The joints of a tendon-driven finger have no pins: one flexible piece links two rigid ones and also straightens the finger. Datum: middle of the joint, z along the finger, y down from its back.

- Links begin at z ±3.25. Each has a seat 6.9 wide, down to y 3.3, and behind its cheeks, from 6.65 to 8.65, room across its whole 9.6 width. Covers close both seats at y 1.3. Spurs on the covers, 5.8 wide and down to y 1.3, meet at z 0 when the finger is straight, and stop it from bending backward.
- Guides on the links, from y 3.3 down, take the twist. The joint folds over their round backs, of radius 3.39 about y 6.39, z ±3.25.
- A circuit board's end, 4.6 wide, lies in each seat at y 1.3 to 2.1.
- A flat ribbon, 3.5 × 0.1, crosses the joint and must not be stretched.
- Motion: 0 to 90°, by hand, indoors.
- Moment: at least 5 N mm toward straight when straight, at most 50 N mm at 90°.
- 200,000 a year.

A spring that bends to a right angle over 6.5 mm has to be rubbery yet firm, so I take TPU of 50 Shore D, injection moulded. The neck is 7 mm wide and 1.6 mm thick, which ends at y 2.9, clear of the guides by 0.4 mm when straight and by 0.1 mm at 90°. A groove 3.7 mm wide in its back puts the ribbon at y 2.25, near the layer that keeps its length.

The stiffness is 90 MPa × 1.58 mm⁴ / 6.5 mm = 22 N mm a radian. A strip moulded straight would give no moment in a straight finger, so it is moulded bent backward by 24°. That gives 9 N mm when straight and 44 N mm at 90°. TPU creeps when it is held bent; how much of the 9 remains must be tested.

Each end is a tab 2 mm thick, 0.1 mm wider than its seat, with barbs that catch behind the cheeks. A recess 4.8 mm wide takes the board's end.

The model, in FreeCAD:

```python
"""Hinge strip. A flexing hinge. Each tab is pressed between a link's cheeks, with its barbs behind them, and the shell shuts it in.
It is drawn free, bent into the shells and links that it presses on; fitted, it lies straight, with the middle of its neck 0.58 mm nearer the back than drawn"""

import math
import FreeCAD as App
import Part
from FreeCAD import Vector

PLAY = 0.2
SKIN = 1.3  # wall of the segment shells
GAP, KNUCKLE_GAP = 4.5, 7  # between shells, and at the knuckles
STRIP_W, STRIP_T, STRIP_NECK, STRIP_GRIP, STRIP_FREE = 7, 2, {GAP: 1.6, KNUCKLE_GAP: 1.9}, 0.1, 24  # the neck between two shells
LINK_SET, TAB_END, BARB_END = 1, 4.4, 6.4  # from a shell's end: where its link begins, and where a strip's tab and its barbs end
NEUTRAL = {GAP: 2.25, KNUCKLE_GAP: 2.45}  # depth of the layer that keeps its length: the floor of the ribbon's groove
LINK_W = 9.6
CHEEK_Y = 1.9
SEAT_Y = SKIN + STRIP_T
CARD_T = 0.8
CARD_W = 4.6
CARD_Y = SKIN + CARD_T
RIBBON_W = 3.5


def outline(corners):
    """A flat face through corners (u, v)."""
    points = [Vector(u, v, 0) for u, v in corners]
    return Part.Face(Part.makePolygon(points + points[:1]))


def both_sides(corners):
    return [*corners, *[(-u, v) for u, v in reversed(corners)]]


def slab(x0, x1, z0, z1, y0, y1):
    return Part.makeBox(abs(x1 - x0), y1 - y0, z1 - z0, Vector(min(x0, x1), y0, z0))


def strip_section(gap, thick):
    """Across a strip, with the ribbon's groove in its back."""
    half, groove = STRIP_W / 2, (RIBBON_W + PLAY) / 2
    return outline(both_sides([(groove, NEUTRAL[gap]), (groove, SKIN), (half, SKIN), (half, SKIN + thick)]))


def strip_tab(gap):
    """From z = 0, a strip's end: its barbs, and the recess in which the end of a board lies."""
    end, half = BARB_END + STRIP_GRIP - LINK_SET, (CARD_W + PLAY) / 2
    tab = strip_section(gap, STRIP_T).extrude(Vector(0, 0, end))
    tab = tab.multiFuse([slab(way * half, way * LINK_W / 2, TAB_END - LINK_SET, end, CHEEK_Y, SEAT_Y) for way in (-1, 1)])
    return tab.cut(slab(-half, half, 0.1, end, 0, CARD_Y)).removeSplitter()


def strip_bend(gap):
    """A strip as moulded: a point on the axis that it is bent about, and where its two tabs begin."""
    turn = math.radians(STRIP_FREE / 2)
    radius = (gap / 2 + LINK_SET) / turn
    sag = (radius * (1 - math.cos(turn)) + (BARB_END - LINK_SET) * math.sin(turn)) * 0.4
    centre = NEUTRAL[gap] - radius
    axis = Vector(0, sag + centre, 0)
    tab = App.Placement(axis, App.Rotation(Vector(1, 0, 0), STRIP_FREE / 2)) * App.Placement(Vector(0, -centre, 0), App.Rotation())
    return axis, [tab, App.Placement(Vector(0, 0, 0), App.Rotation(Vector(0, 1, 0), 180)) * tab]


gap = GAP

axis, tabs = strip_bend(gap)
neck = strip_section(gap, STRIP_NECK[gap]).transformed(tabs[1].toMatrix())
strip = neck.revolve(axis, Vector(1, 0, 0), STRIP_FREE)
strip = strip.multiFuse([strip_tab(gap).transformed(where.toMatrix()) for where in tabs]).removeSplitter()

result = strip
Part.show(result)
```
